In our large joint drives the motor sits on an end shield that slides into the back of an aluminium housing. Please design the part that keeps it there.

Measured inward from the housing's rear face, there is an M72 x 0.5 thread for 2.6 mm, then a relief to 3.7 mm. The shield's rim, 71 mm across, faces you at 3 mm. On it stand two lugs, inside a 66.6 mm circle, that come up level with the rear face. A circuit board lies flat on them, so nothing may stand out.

A separate pin takes the motor's torque. Your part only holds the motor, about 0.5 kg, which pushes with 250 N in a 50 g fall. It has to come out again for repairs, and the drive gets warm. We need 1,100 a year.

The room is a narrow gap: 3 mm deep, between lugs on a 66.6 mm circle and a 72 mm thread. A threaded ring fills it and clamps the rim evenly all round.

I make it 3 mm wide, so it ends flush with the rear face, under the board. The bore is 67 mm, which leaves 0.2 mm round the lugs and still covers almost 2 mm of the rim. On the thread, 250 N is nothing: spread over 72 mm × π × about 1.3 mm it is under 1 MPa.

There is no room for a hexagon, so two 1 mm holes on a 69.2 mm circle take a pin spanner. They go right through the ring's 3 mm.

The material is 6061, like the housing, so the two grow alike as the drive warms. The ring is turned, threaded on the tube, parted off and drilled. Edges have 0.2 mm chamfers to start the fine thread.

The model, in CadQuery:

```python
"""Large shield ring."""

import cadquery as cq

LARGE_D = 76
SHIELD_RING = 3


def turned(profile):
    """Revolves (diameter, z) corners about z."""
    points = [(d / 2, z) for d, z in profile]
    return cq.Workplane("XZ").polyline(points).close().revolve(360, (0, 0), (0, 1))


def tube_profile(bore, d, z0, z1, edge=0.3):
    return [(bore + 2 * edge, z1), (d - 2 * edge, z1), (d, z1 - edge), (d, z0 + edge), (d - 2 * edge, z0), (bore + 2 * edge, z0), (bore, z0 + edge), (bore, z1 - edge)]


shield_thread = LARGE_D - 4
shield_ring_profile = tube_profile(LARGE_D - 9, shield_thread, -SHIELD_RING, 0, 0.2)

shield_spanner_holes = (
    cq.Workplane("XY")
    .polarArray((LARGE_D - 6.8) / 2, 20, 360, 2)
    .circle(1 / 2)
    .extrude(-SHIELD_RING)
)

result = turned(shield_ring_profile).cut(shield_spanner_holes)
```
